Scrubbing cover for one half of a pool robot's roller. The owner must be able to change it in place, without tools, while both ends of the roller stay mounted.

- Roller tube, with z from its inner end: radius 26.3 mm at z 0, growing by 0.6 degrees; wall 2.5.
- The tube has two rows of 5 mm holes, 8.6 mm apart, at z 10 to 122 in steps of 16. They enter its -y side parallel to y, at x -2 and 6.6.
- From z 139 to 145.5 a collar 62 mm across surrounds the tube's end. Scrubbing should reach over it.
- The roller's axis runs 49 mm above the pool floor.
- Drag at the rim: 30 N, in both directions.
- It meets tiles, liner, sand and chlorinated water.
- The maker can't bend or wrap parts to shape after moulding.
- 80,000 a year.

With both roller ends in place, a closed sleeve can't go on. The brush is therefore a 3 mm mat with an open seam, which the owner spreads round the tube. Eight barbs along each edge snap into the tube's holes. They also drive it: 30 N at the rim is about 54 N at the tube. A soft mat can pull but not push, so the eight barbs of one edge must be able to take it all: 6.8 N a barb, or 0.36 MPa of shear in its 4.9 mm neck, which TPE bears.

TPE is soft enough for liners and can be injection moulded. Since nothing can be wrapped later, the mat is moulded curved, between four slides; fins and studs flex as the slides pull. Its bore is 0.6 mm smaller in radius than the tube, so it sits tight.

Twenty fins reach the 49 mm radius. They taper from 2.5 mm to 1.2 mm, and five slits, 14.7 mm deep at the inner end and 13.7 mm at the outer, let each part bend by itself over joints and steps. Between them stand rows of 17 studs, 1.5 mm shorter. The mat stops at z 138.5, before the collar, but the fins run on over it to 145.

The part in build123d (millimetres):

```python
"""Brush. A soft mat with slit fins and rows of studs. The owner spreads it round its tube in place, and presses the barbs of both edges into the tube's holes,
which drive it. Its bore is drawn before the tube stretches it."""

import math
from build123d import *

DRAFT = 0.6  # usual draft of the mouldings
WALL = 2.5
BRUSH_D = 98
BRUSH_L = 145
FINS, FIN_PARTS, STUDS, STUD_D, STUD_TIP_R = 20, 6, 18, 2.4, 47.5
FIN_SLIT, FIN_SLIT_DEPTH = (1, 2), 15  # at its root and mouth; wider than a knife's cut, or the mould's blades would bend
COLLAR_L = 6.5  # of the roller end's collar, which shows between the fins
MAT_T, SEAM_X, SEAM_W = 3, 2.3, 1.2  # the seam lies underneath, between a fin and a row of studs
BARB_D, BARB_X, BARB_ZS = 5, 4.3, range(10, 125, 16)  # to each side of the seam
TUBE_R, STRETCH = 26.3, 0.6  # radius at the inner end, and how far it stretches the brush


def slope(length, draft=DRAFT):
    return abs(length) * math.tan(math.radians(draft))


def oblong(x0, x1, y0, y1, r=0.0):
    return [(x0, y0, r), (x1, y0, r), (x1, y1, r), (x0, y1, r)]


def centred(x, y, r=0.0):
    return oblong(-x, x, -y, y, r)


def outline(corners, z=0.0, inset=0.0):
    """A closed wire through corners (x, y, radius), anticlockwise, moved inward by inset."""
    points, bends = [Vector(x, y, z) for x, y, _ in corners], []
    for k, p in enumerate(points):
        a, b = (p - points[k - 1]).normalized(), (points[(k + 1) % len(points)] - p).normalized()
        turn = math.atan2(a.cross(b).Z, a.dot(b))
        inward = Vector(-a.Y - b.Y, a.X + b.X).normalized()
        p, way = p + inward * (inset / math.cos(turn / 2)), math.copysign(1, turn)
        r = max(corners[k][2] - way * inset, 0.2) if corners[k][2] else 0
        reach = r * math.tan(abs(turn) / 2)
        bends.append((p - a * reach, p + inward * (way * r * (1 / math.cos(turn / 2) - 1)), p + b * reach))
    edges = []
    for (start, middle, end), following in zip(bends, bends[1:] + bends[:1]):
        if (end - start).length > 1e-6:
            edges.append(Edge.make_three_point_arc(start, middle, end))
        if (following[0] - end).length > 1e-6:
            edges.append(Edge.make_line(end, following[0]))
    return Wire(edges)


def prism(corners, plane, start, end, inset=0.0):
    """An outline on a plane, carried straight along that plane's normal."""
    return Solid.extrude(plane * Face(outline(corners, start, inset)), plane.z_dir * (end - start))


def half_section(*points):
    """Half the section of a round piece, as (radius, z)."""
    return Face(Wire.make_polygon([(r, 0, z) for r, z in points]))


def peg(d, root, tip, draft=DRAFT, lead=0.0):
    """A boss or core pin along z, d across at its tip; lead widens a hole's mouth."""
    r, way = d / 2 + slope(tip - root, draft), math.copysign(1, tip - root)
    mouth = [(r + lead, root), (r, root + way * lead)] if lead else [(r, root)]
    return Solid.revolve(half_section((0, root), *mouth, (d / 2, tip), (0, tip)), 360, Axis.Z)


def rod(d, z0, z1):
    return peg(d, z0, z1, 0)


ALONG_Y = Plane(origin=(0, 0, 0), x_dir=(1, 0, 0), z_dir=(0, -1, 0))  # sketches in x and z
ALONG_X = Plane.YZ  # sketches in y and z


def tube_r(z):
    return TUBE_R + slope(z)


MAT, MAT_L = Pos(tube_r(0) - STRETCH, 0, 0) * Rot(0, DRAFT, 0), BRUSH_L - COLLAR_L  # on the brush's inside: x runs up a fin, z along it


def brush_fin():
    """One slit fin. Its last part reaches over the roller end's collar."""
    part, top, root = BRUSH_L / FIN_PARTS, BRUSH_D / 2 - MAT.position.X, MAT_T + 1.2
    slit, mouth = (width / 2 for width in FIN_SLIT)
    with BuildPart() as fin:
        with BuildSketch():
            Polygon((2.2, -1.25), (top, -0.6), (top, 0.6), (2.2, 1.25), align=None)
        extrude(amount=BRUSH_L)
        with Locations(*[(0, 0, k * part) for k in range(1, FIN_PARTS)]):
            add(prism([(top - FIN_SLIT_DEPTH, -slit, 0), (top, -mouth, 0), (top, mouth, 0), (top - FIN_SLIT_DEPTH, slit, 0)], ALONG_Y, -2, 2), mode=Mode.SUBTRACT)
        add(prism([(2, 0.3, 0), (top, 0.8, 0), (top, BRUSH_L - slope(top), 0), (root, BRUSH_L, 0), (root, MAT_L - 0.3, 0), (2, MAT_L - 0.3, 0)], ALONG_Y, -2, 2), mode=Mode.INTERSECT)
    return (MAT * fin.part) & prism(centred(BRUSH_D / 2, 2), Plane.XY, -1, BRUSH_L)


def brush_cone(out):
    """All that lies inside the brush's bore, and so far beyond it."""
    return peg(2 * (tube_r(0) - STRETCH + out), MAT_L, 0)


def brush_seam():
    return prism(oblong(SEAM_X - SEAM_W / 2, SEAM_X + SEAM_W / 2, -1, BRUSH_L), ALONG_Y, TUBE_R - 2, TUBE_R + 5)


def barb_places():
    """Along both sides of the seam, on the tube's outside, with z pointing out."""
    return [Pos(x, -math.sqrt(tube_r(z) ** 2 - x * x), z) * ALONG_Y.location for x in (SEAM_X - BARB_X, SEAM_X + BARB_X) for z in BARB_ZS]


def barb(d, grip):
    """A stud that is pressed through a hole of d. Its neck runs from z = 0 down to its catch, grip long."""
    r = d / 2 - 0.05
    return Solid.revolve(half_section((0, 0), (r, 0), (r, -grip), (r + 0.55, -grip), (r + 0.55, -grip - 0.5), (r - 0.6, -grip - 3), (0, -grip - 3)), 360, Axis.Z)


stud = (ALONG_X * rod(STUD_D, tube_r(BRUSH_L / 2) + 0.5, STUD_TIP_R)).rotate(Axis.Z, 180 / FINS)
row = brush_fin().solids() + [stud.translate((0, 0, (k + 0.5) * BRUSH_L / STUDS)) for k in range(STUDS - 1)]
with BuildPart() as brush:
    add(brush_cone(MAT_T))
    add([brush_cone(0), brush_seam()], mode=Mode.SUBTRACT)
    with Locations(*barb_places()):
        add(barb(BARB_D, WALL + 1.5).translate((0, 0, 0.9)))
    with PolarLocations(0, FINS):
        add(row)

result = brush.part
```
